Close the long side of a drone's centre frame, between two plates 19 mm apart. Datum: frame centre, X to the nose.

- The plates' edge runs at y = 66 up to x = ±39, then outward to (±103, 93). Stay inside it.
- Two round posts, 5 mm across and 23 long, at (±44, 52.5) are held by this part. They locate it in both plates.
- At each end an arm passes: a hexagonal tube, 19 across flats, flats up and down. Its axis starts at (±76, 51.3) and runs outward at 49° to X. Don't touch it.
- Motor controllers lie inside, over x = ±20 to ±50, up to y = 47.5.
- Loads are handling, keeping the posts upright during assembly, and the clamp of an M3 screw in each end of each post. These screws hold the rails of the drone's cover and pod, and press the plates, which have 5.5 mm holes there, onto this part. The posts' ends bear on nothing.
- Sun, dew and spray. The outside is in plain view.
- 200 a year.

This is a visible wall with little load beyond the screws' clamp, so I print it in ASA, which stands sunlight. It is printed on edge, and the outer face needs no supports that would mark it.

The wall is 1.4 mm thick and 19 mm high. It runs at y = 65, 1 mm inside the plates, and turns outward beyond x = ±39 to meet the arms. The arm's shape plus 0.3 mm is cut from each end, which leaves a V notch round the tube's corner.

Each post is bonded in an 8 mm boss with a 5.4 mm bore. The boss reaches in to y = 48.5, 1 mm clear of the controllers, so it can't be much larger. A 1.4 mm rib ties it to the wall. The boss is as high as the wall, so it takes the screws' clamp. At 0.3 N m an M3 screw pulls about 0.3 / (0.2 x 0.003) = 500 N. On the 26.5 mm² ring between the plate's hole and the boss's edge that is 19 MPa, about half of what ASA yields at, so the screws shouldn't be tightened further. ASA creeps under a load that lasts, and faster in the sun, so part of the clamp will fade. The screws therefore have a nylon locking patch, which keeps them from turning out.

A foot 5.5 mm deep and 1.6 mm thick runs along the lower edge. It stiffens the long wall and gives the print a wide base.

CAD program (CadQuery, mm):

```python
"""Side band. X and Y start at the frame's centre, Z at the band's underside, which lies on the lower plate."""

import math

import cadquery as cq

SIDES = (1, -1)
MOTOR_PITCH = 480
QUADRANTS = [(1, -1), (1, 1), (-1, 1), (-1, -1)]
ARM_ANGLE, ARM_Z = 49, 161
ARM_AF = 19
ARM_ROOT = -250
GLUE_GAP = 0.2
ARM_POST_D = 5
DECK_Z = ARM_Z - ARM_AF / 2
KNEE = 39
BAND_T, BAND_Y, BAND_END, BAND_BOSS_D, BAND_GAP = 1.4, 65, (85.5, 75), 8, 0.3
BAND_FOOT_W, BAND_FOOT_T = 5.5, 1.6
SIDE_BOLT = (44, 52.5)
ARMS = [
    cq.Location(
        (sx * MOTOR_PITCH / 2, sy * MOTOR_PITCH / 2, ARM_Z),
        (0, 0, 1),
        sy * (ARM_ANGLE if sx > 0 else 180 - ARM_ANGLE),
    )
    for sx, sy in QUADRANTS
]


def arm_rooms():
    """The four arms with a gap round them, as the bands meet them."""
    corner_r = (ARM_AF / 2 + BAND_GAP) / math.cos(math.radians(30))
    corners = [
        (corner_r * math.cos(math.radians(a)), corner_r * math.sin(math.radians(a)))
        for a in range(0, 360, 60)
    ]
    room = (
        cq.Workplane("YZ", origin=(ARM_ROOT, 0, 0))
        .polyline(corners)
        .close()
        .extrude(70)
    )
    deck = cq.Location((0, 0, -DECK_Z))
    return room.newObject([room.val().moved(deck * arm) for arm in ARMS])


face = [(-BAND_END[0], BAND_END[1]), (-KNEE, BAND_Y), (KNEE, BAND_Y), BAND_END]
bolts = [(s * SIDE_BOLT[0], SIDE_BOLT[1]) for s in SIDES]
ribs = [(x, (y + BAND_Y) / 2) for x, y in bolts]

band = (
    cq.Workplane("XY")
    .polyline([(x, y - BAND_T) for x, y in face] + face[::-1])
    .close()
    .extrude(ARM_AF)
    .pushPoints(ribs)
    .rect(BAND_T, BAND_Y - SIDE_BOLT[1])
    .extrude(ARM_AF)
    .pushPoints(bolts)
    .circle(BAND_BOSS_D / 2)
    .extrude(ARM_AF)
    .pushPoints(bolts)
    .circle(ARM_POST_D / 2 + GLUE_GAP)
    .cutThruAll()
)

# a stiffening foot
foot = (
    cq.Workplane("XY")
    .polyline([(x, y - BAND_FOOT_W) for x, y in face] + face[::-1])
    .close()
    .extrude(BAND_FOOT_T)
)

result = band.union(foot)
for room in arm_rooms().vals():
    result = result.cut(cq.Workplane(obj=room))
```
